The outer door of a lab cabinet turns on two hinges, and each needs a pin: 6,000 a year.

Each hinge has three knuckles in line with 6.2 mm bores. Taking the top of the upper knuckle as zero, the stack ends at 60 mm. The outer knuckles, fixed to the cabinet, are 14.4 mm long each; the door's knuckle is between them, on plastic washers.

The door weighs about 10 kg. Its weight goes down through the washers, so the pin only sees the sideways pull, 45 N at each hinge, acting at the middle knuckle. The door swings many times a day and the pin must not creep out. Some customers rehang the door on the other side, so it has to come out upward with hand tools and go back in. Surfaces are wiped with 70% ethanol.

The bores settle the shank at 6 mm, with 0.2 mm of play. Strength is not the issue: half of 45 N at 22.8 mm from the middle is 513 N mm, and over 21 mm³ that gives 24 MPa.

The pin hangs from a head, 10 mm across and 2 mm thick, on the upper knuckle. Below the stack a groove takes a standard 0.7 mm retaining clip. The groove starts 60.2 mm under the head, leaving 0.2 mm of end play, and is 5 mm in diameter. Pull the clip and the pin lifts out.

A tapered tip, 0.5 mm smaller in radius, finds its way through three knuckles and two washers.

Stainless 304 stands the ethanol and daily wear without plating. Heading from wire forms the head with hardly any waste, and the groove is added afterwards.

The part in CadQuery (millimetres):

```python
"""Hinge pin."""

import cadquery as cq

HINGE_PIN = 6
HINGE_H = 60


def turned(*points):
    """A body of revolution about z from (radius, height) points."""
    return cq.Workplane("XZ").polyline(points).close().revolve(360, (0, 0), (0, 1))


HINGE_GRIP = HINGE_H + 0.2
d = HINGE_PIN
grip = HINGE_GRIP
groove = 5
clip = 0.7

r, g = d / 2, groove / 2
pin = turned(
    (0, 2),
    (r + 1.5, 2),
    (r + 2, 1.5),
    (r + 2, 0),
    (r, 0),
    (r, -grip),
    (g, -grip),
    (g, -grip - clip - 0.05),
    (r, -grip - clip - 0.05),
    (r, -grip - 2.5),
    (r - 0.5, -grip - 3),
    (0, -grip - 3),
)

result = pin
```
